- Stops a Euro pallet at the right place beside a robot's base when someone pushes it in by hand, with up to 300 N.
- One is needed on each side of the base, left and right: 24 a year.
- Datum: a point on the base's side edge, with y outward and x toward the pallet.
- The base's top is 135 above the floor. It has two tapped M8 holes at (0, -60) and (0, -20).
- The pallet's end face should stop at x = 45, within 2 mm. Its near side begins at y = 15.
- The pallet is 144 high, and its top boards are 22 thick. Cartons may overhang them, so nothing outside the base may rise above the pallet.

The base's top is at 135 and the pallet's top boards span 122 to 144. A flat plate laid on the base therefore meets those boards end on, with no bend or bracket. At 8 mm thick it reaches 143, just under the cartons.

The plate is 88 wide and centred on the screws, so its edge lies at x = 44, within 1 mm of the wanted stop. Being symmetrical, the same piece serves both sides. It reaches 150 past the base's edge and overlaps the pallet by 135.

A push of 300 N at the very tip acts 190 mm from the middle of the screw pair. The nearer screw then takes 300 x 190 / 40 + 150 = 1.6 kN sideways, which suits M8. The holes are 9 mm. Their play, 0.5 mm to each side, lets the loose plate turn by 1 in 40, which moves its tip 190 / 40 = 4.8 mm: more than the 2 mm allowed. So it must be set square to the base's side edge before the screws are tightened; the stop is then within 1 + 0.5 = 1.5 mm. At 25 Nm each screw clamps with about 15 kN and grips 15 x 0.15 = 2.25 kN by friction, so a push of 300 N doesn't shift the plate. The piece is laser cut from S235 with 8 mm corner radii, then powder coated. The coat must be kept off where the screws clamp, under their heads and between plate and base: it would creep there, and the screws would lose their grip.

The model, in CadQuery:

```python
"""Pallet locator. The pallet is pushed against it."""

import cadquery as cq

CLEAR = {3: 3.4, 4: 4.5, 5: 5.5, 6: 6.6, 8: 9, 10: 11, 12: 13.5}  # ISO 273, medium
LOCATOR_SPOTS = [(0, -60), (0, -20)]
SILL_THICK = 8


locator = (
    cq.Workplane("XY")
    .center(0, 35)
    .rect(88, 230)
    .extrude(SILL_THICK)
    .edges("|Z")
    .fillet(8)
    .faces(">Z")
    .workplane(origin=(0, 0, 0))
    .pushPoints(LOCATOR_SPOTS)
    .hole(CLEAR[8])
)

result = locator
```
